In a robot's wheel lift, a plate joins the block that holds the ball nut to four small guide blocks, so that they slide as one and the nut is spared any tilting moment. Measured from the screw's centre line and the nut block's lower screw row, M6 threads lie at ±27, heights 0 and 26, and the guide blocks at ±50, heights 6.5 and 42.5, each with M3 threads on 20 x 15 mm; all their faces are in one plane. Two 6 mm locating pins stand out of the nut block at ±8, height 24.4, and just under them ends a 33 mm wide strap that comes from below and floats 1.5 mm to each side, untouched by the plate. The moment is 49 Nm standing and 232 Nm at peak, about the horizontal line through the blocks; 2,000 plates are needed a year.

Half the moment, 116 Nm at peak, must twist its way out from the nut block to the guides on each side. Through a strip about 55 mm high, a 9 mm plate sees (3 + 1.8 x 9/55) x 116,000 / (55 x 9²) = 86 MPa of shear. Mild steel yields at about 135 MPa in shear, while a 5 mm plate would see 267.

So it is S235, 9 mm thick, its outline laser cut, and faced on the side where nut block and guide blocks lie, since the guides run freely only on a flat seat. The holes are drilled in the same clamping, since a laser does not cut 3.4 mm cleanly through plate this thick.

The shape is a bridge over the strap. Its notch is 36 mm wide, the strap plus its float, and the notch's upper edge rests on the two pins to place the plate. The legs go out to ±66 mm to cover the guide blocks, and two ears rise to reach the upper ones. All twenty holes are plain clearance holes, so the slide can settle before it is tightened.

CAD program (CadQuery, mm):

```python
"""Neck plate. Its faced side is z = 0. Heights count from the foot of the robot's wheels, which puts the nut block's lower screw row at 523."""

import cadquery as cq

BOTH = (-1, 1)
CLEARANCE = {3: 3.4, 6: 6.6}  # ISO 273
DOWEL_EASE = 0.2


def corners(x, y):
    return [(a * x, b * y) for a in BOTH for b in BOTH]


def symmetric(half):
    """The whole outline from its right half."""
    return [*half, *((-p[0], *p[1:]) for p in reversed(half))]


NECK_HALF = 16.5
NECK_TOP = 544
NECK_FLOAT = 1.5  # each way
NECK_SCREWS = [(s * 27, v) for s in BOTH for v in (523, 549)]
NUT_BLOCK_HALF = 34
LIFT_CHEEK_X = 50
NECK_GUIDE_SCREWS = corners(10, 7.5)  # MGN12
NECK_BLOCK_V = (529.5, 565.5)
NECK_BLOCK_SCREWS = [(s * LIFT_CHEEK_X + u, block + v) for s in BOTH for block in NECK_BLOCK_V for u, v in NECK_GUIDE_SCREWS]
NECK_PIN_D = 6
NECK_PIN_GAP = 0.4
NECK_PIN_V = NECK_TOP + NECK_PIN_GAP + NECK_PIN_D / 2
NECK_PLATE_T, NECK_PLATE_HALF, NECK_PLATE_V = 9, 66, (514, 569, 580)  # its foot, and the tops of its bridge and ears


def neck_plate_plan():
    """Its corners as (x, y, corner radius). It straddles the strap, which the names here call the neck, without touching it."""
    (low, bridge, top), notch = NECK_PLATE_V, NECK_HALF + NECK_FLOAT
    return symmetric([(notch, NECK_PIN_V + (NECK_PIN_D + DOWEL_EASE) / 2, 5), (notch, low, 3), (NECK_PLATE_HALF, low, 5), (NECK_PLATE_HALF, top, 5),
                      (NUT_BLOCK_HALF, top, 3), (NUT_BLOCK_HALF, bridge, 5)])


plan = neck_plate_plan()
plate = cq.Workplane("XY").polyline([(x, y) for x, y, _ in plan]).close().extrude(NECK_PLATE_T)
for x, y, radius in plan:
    plate = plate.edges(cq.selectors.NearestToPointSelector((x, y, NECK_PLATE_T / 2))).fillet(radius)

result = (
    plate.faces(">Z").workplane(origin=(0, 0, 0))
    .pushPoints(NECK_SCREWS).hole(CLEARANCE[6])
    .pushPoints(NECK_BLOCK_SCREWS).hole(CLEARANCE[3])
)
```
